- Drives two plungers of a metering pump so that their joint flow is steady. Datum: midway between the rollers, on the shaft's axis.
- Rollers 16 across, 7.8 wide, at -14 and +14; foremost, their axes stand 23 from the shaft's. Up to 517 N each.
- Plunger at +14: back 4.8 mm by 120°, forward 0.8 by 170°, then forward 4: speeding up to 200°, even to 330°, slowing to 360°.
- Plunger at -14: its speed plus that 4 mm delivery is always 4 mm a turn.
- Bearings 15 x 32 x 9, inner faces at ±24.85. The shaft goes in endways through a 32 bore.
- Pulley, bore 12, from -40 to -59; M4 set screw at -55.4.
- Sensor disc against the end at +39, one M4 screw.
- 316 rpm, clockwise as seen from the pulley, greased; 800 a year.

Line contact sets the material. Near the end of compression the loaded cam curves at only about 6.2 mm, and the pressure is 0.418 x √(485 x 206,000 / (7.8 x 3.5)) = 800 MPa. That calls for a hard surface, so the shaft is 42CrMo4, induction hardened, with ground journals and polished cams. Turning gives the body and milling the cams, in one piece, so their timing can't slip.

A roller axis at 23 and a roller radius of 8 put each cam's top at 15 mm, which passes the 32 bore. The first cam falls to 10.2, so the shaft between the bearings is 19 across and never meets a roller. The cams are 10 wide, which leaves 1.1 beside each roller.

The journals are 15.008 for a tight fit and end at shoulders at ±24.85. The pulley's end is 11.98 across with a flat 1 mm deep for its screw. The other end has an M4 thread 8 deep.

The model, in FreeCAD:

```python
"""Camshaft. Along z. Two cams between two journals, drawn as ground: stock, which is what they keep for grinding, is 0."""

import math
import FreeCAD as App
import Part
from FreeCAD import Vector

HEAD_PITCH = 28
STAGES = ("second", "first")  # the plunger at -14, then the one at +14
PORT_D = 4.83
NET_STROKE, COMPRESSION, PHASES = 4, 0.8, (120, 170, 200, 330, 360)
CAM_TOP = 15
CAM_W = 10
ROLLER_D = 16
HOUSING_HALF = 34
JOURNAL_D = 15
CAM_BEARING_W = 9
CAM_SHOULDER = HOUSING_HALF - CAM_BEARING_W - 0.15  # the side plates stand clear of the bearings
JOURNAL_R, SHAFT_END, SHAFT_FLAT, SHAFT_FLAT_END = JOURNAL_D / 2 + 0.004, -61, 5, -48  # k5
FLAG_X = 39
UP = Vector(0, 0, 1)
DOWN = Vector(0, 0, -1)
PITCH = {2.5: 0.45, 3: 0.5, 4: 0.7, PORT_D: 0.794, 5: 0.8, 6: 1, 6.35: 0.907, 8: 1, 10: 1, 12: 0.75, 22: 3, 45: 4}
TAP_DRILL = {2.5: 2.05, 3: 2.5, 4: 3.3, PORT_D: 4.1, 5: 4.2, 6: 5, 8: 7, 10: 9}
POINT = 1 / math.tan(math.radians(59))  # of a 118 degree drill, for each mm of radius


def block(x0, x1, y0, y1, z0, z1):
    return Part.makeBox(x1 - x0, y1 - y0, z1 - z0, Vector(x0, y0, z0))


def turned(profile):
    """The (radius, height) profile revolved about z."""
    points = [Vector(r, 0, z) for r, z in profile]
    face = Part.Face(Part.makePolygon(points + points[:1]))
    return face.revolve(Vector(0, 0, 0), UP, 360)


def drilled(point, way, d, depth):
    return [Part.makeCylinder(d / 2, depth, point, way),
            Part.makeCone(d / 2, 0, POINT * d / 2, point + way * depth, way)]


def tapped(point, way, d, depth):
    """Blind threads, drilled three pitches deeper."""
    thread = Part.makeCylinder(d / 2, depth, point, way)
    return [thread] + drilled(point, way, TAP_DRILL[d], round(depth + 3 * PITCH[d], 1))


def camshaft_profile(stock=0):
    shoulder, r, step = CAM_SHOULDER, JOURNAL_R + stock, -HOUSING_HALF - 1
    small, land = JOURNAL_R - 0.5, 0.5 + stock
    return [(0, SHAFT_END), (5.5, SHAFT_END), (5.99, SHAFT_END + 0.5), (5.99, step), (small, step), (r, step + land), (r, -shoulder), (9.5, -shoulder),
            (9.5, shoulder), (r, shoulder), (r, FLAG_X - land), (small, FLAG_X), (0, FLAG_X)]


def plunger_travel(stage, angle):
    """How far a plunger has come forward since the cam's zero. stage: "first" or "second"."""
    refilled, compressed, running, slowing, turn = PHASES
    ramp = running - compressed

    def eased(start, end):
        u = min(max((angle - start) / (end - start), 0), 1)
        return u - math.sin(2 * math.pi * u) / (2 * math.pi)

    def ramped(start):
        past = max(angle - start, 0)
        return past ** 2 / (2 * ramp) if past < ramp else past - ramp / 2

    delivered = NET_STROKE * (ramped(compressed) - ramped(slowing)) / (slowing - compressed)
    if stage == "second":
        return NET_STROKE * angle / turn - delivered
    return delivered + COMPRESSION * eased(refilled, compressed) - (NET_STROKE + COMPRESSION) * eased(0, refilled)


def plunger_ends(stage):
    """The rearmost and foremost travel."""
    travels = [plunger_travel(stage, angle) for angle in range(360)]
    return round(min(travels), 2), round(max(travels), 2)


def cam_outline(stage):
    """What the roller touches, every five degrees; it stands on the cam's -x side."""
    top = CAM_TOP + ROLLER_D / 2 - plunger_ends(stage)[1]

    def centre(angle):
        return App.Rotation(UP, -angle).multVec(Vector(-top - plunger_travel(stage, angle % 360), 0, 0))

    points = []
    for a in range(360, 0, -5):
        along = (centre(a + 0.1) - centre(a - 0.1)).normalize()
        points.append(centre(a) + App.Rotation(UP, -90).multVec(along) * (ROLLER_D / 2))
    curve = Part.BSplineCurve()
    curve.interpolate(Points=points, PeriodicFlag=True)
    return Part.Wire(curve.toShape())


stock = 0

shaft = turned(camshaft_profile(stock))
cams = []
for side, stage in zip((-1, 1), STAGES):
    cam = Part.Face(cam_outline(stage)).extrude(UP * CAM_W)
    cams.append(cam.translated(Vector(0, 0, (side * HEAD_PITCH - CAM_W) / 2)))
shaft = shaft.multiFuse(cams).removeSplitter()
shaft = shaft.cut(block(-7, 7, SHAFT_FLAT, 7, SHAFT_END, SHAFT_FLAT_END))  # flat for the pulley's screw
shaft = shaft.cut(tapped(Vector(0, 0, FLAG_X), DOWN, 4, 8))

result = shaft.removeSplitter()
Part.show(result)
```
